Design the stand from which a linear actuator lifts a cleaning tool through an opening in a floor robot's chassis.

Heights are from the chassis plate's top. The actuator hangs on a 9.9 mm cross pin. While the tool works, this pin must float freely between 167 and 207 mm, and at the lower end it must stop and carry the lift. The actuator's eye is 43 mm wide. Its body reaches 20 mm to one side of the pin and 62 mm to the other. Two springs pull the pin down, in planes 33.3 mm either side of the middle. Their bought posts have M4 studs 4 mm long, sit 47 mm up, and hold the spring 7.3 mm from their seat. The plate has two slots 20.2 mm long with outer edges 52.4 mm apart. A shelf lies at 225 mm.

The actuator can pull 1,000 N. Two per robot, 3,000 a year.

The pin needs a guide on each side of the actuator, and the actuator needs one open side for its motor. So I bend a channel: two walls with a web behind the slim side of the body.

The springs fix the width. Posts that hold them 7.3 mm out, in planes at 33.3 mm, need seats 26 mm from the middle, hence 52 mm outside. With 4 mm sheet that leaves 44 mm inside, half a millimetre each side of the eye.

A slot in each wall, 10.4 mm wide, lets the pin travel 20 mm either way. Its round ends are the stops. The half millimetre of width leaves room for powder coating. At 1,000 N each wall takes 500 N, only 13 MPa under the pin. The sheet is 4 mm because it also has to hold the posts' M4 threads.

Tabs set the tower in the plate for welding. It is 220 mm high and passes 5 mm under the shelf.

The part in CadQuery (millimetres):

```python
"""Actuator tower. z = 0 is the middle of the pin's travel, 187 mm above the chassis plate's top; FLOOR_Z (that top) and TOWER_PIN_Z count from the ground."""

import cadquery as cq

FAR = 450  # well beyond the part on every side
TENON = 20
TENON_L = 4
FLOOR_Z = 235
PIN_D = 10
PIN_PLAY = 0.1
FLOAT = (-20, 20)  # each actuator hangs in slots, and sinks to their ends before it lifts; an 8 % ramp asks up to 18 either way
ANCHOR_DROP = 140
ANCHOR_D = 4
POST_W, POST_T, POST_BACK, POST_FRONT = 52, 4, 29, 13  # the channel's outside width, its sheet, and its reach behind and ahead of the pin
TOWER_PIN_Z = 422
BEND = 1.25  # inside bend radius, in sheet thicknesses


def block(x0, x1, y0, y1, z0, z1):
    return cq.Workplane("XY", origin=(x0, y0, z0)).box(x1 - x0, y1 - y0, z1 - z0, centered=False)


def channel(z0, z1):
    """The folded sheet, open to the front, with a tenon under each side."""
    half = POST_W / 2
    outside = block(-half, half, -POST_BACK, POST_FRONT, z0, z1).edges("|Z and <Y").fillet((BEND + 1) * POST_T)
    inside = (
        block(-half + POST_T, half - POST_T, -POST_BACK + POST_T, POST_FRONT, z0, z1)
        .edges("|Z and <Y")
        .fillet(BEND * POST_T)
    )
    tenons = (
        cq.Workplane("XY", origin=(0, 0, z0))
        .rarray(POST_W - POST_T, 1, 2, 1)
        .rect(POST_T, TENON)
        .extrude(-TENON_L)
    )
    return outside.cut(inside).union(tenons)


half, pin = PIN_D / 2 + 0.2, (PIN_D - PIN_PLAY) / 2

# M4 for the springs' anchors
anchors = cq.Workplane("YZ").center(0, -ANCHOR_DROP).circle(ANCHOR_D / 2).extrude(FAR, both=True)
slots = (
    cq.Workplane("YZ")
    .center(0, (FLOAT[0] + FLOAT[1]) / 2)
    .slot2D(FLOAT[1] - FLOAT[0] + 2 * pin, 2 * half, 90)
    .extrude(FAR, both=True)
)

result = channel(FLOOR_Z - TOWER_PIN_Z, FLOAT[1] + 13).cut(anchors).cut(slots)
```
